- This bar spins under a mower's engine and carries two free-swinging blades.
- Datum: the rotor axis and the hub's lower face, on which the bar is clamped.
- Hub: 64 mm across, with an M10 bolt on the axis and two M8 screws 23 mm either side of it, square to the line of the blades.
- Blades: each turns on an M10 bolt 190 mm from the axis. Its mid-plane runs 2.5 mm below the bar's underside.
- Load: 5 kN outward from each blade at 3,000 rpm.
- Room: inside the blades' 610 mm cutting circle.
- Stones, wet grass and sand.
- One per mower, 300 a year.

The blades pull below the bar, so they bend it as well as stretch it. I choose 6 mm S355 plate. At the blade bolt 40 mm of width is left beside the hole: 5,000 / (40 × 6) = 21 MPa of pull. The lever to the bar's middle is 5.5 mm, so bending adds 27,500 / (40 × 6² / 6) = 115 MPa. Together that is well under half of the 355 MPa yield, which leaves room for shocks.

The bar widens from 46 mm at its tips to about 82 mm in the middle, where three holes lie side by side. The tips end 24 mm beyond the blade bolts and are rounded to 22 mm. Both halves are alike, so a plain laser cut comes out balanced.

The model, in CadQuery:

```python
"""Blade carrier. z = 0 is the bar's underside; the hub's lower face rests on its top, at z = 6."""

import cadquery as cq

SIDES = (-1, 1)  # right, left
BLADE_PIVOT = 190
CARRIER_T = 6
CARRIER_SCREWS = 23

tip = BLADE_PIVOT + 24
carrier = (
    cq.Workplane("XY")
    .polyline([(tip, -23), (tip, 23), (0, 42), (-tip, 23), (-tip, -23), (0, -42)])
    .close()
    .extrude(CARRIER_T)
    .edges("|Z and (<X or >X)")
    .fillet(22)
    .edges("|Z and (<Y or >Y)")
    .fillet(300)
    .faces(">Z")
    .workplane(origin=(0, 0, 0))
    .pushPoints([(x, 0) for x in (-BLADE_PIVOT, 0, BLADE_PIVOT)])
    .hole(10.3)
    .faces(">Z")
    .workplane(origin=(0, 0, 0))
    .pushPoints([(0, s * CARRIER_SCREWS) for s in SIDES])
    .hole(8.4)
)

result = carrier
```
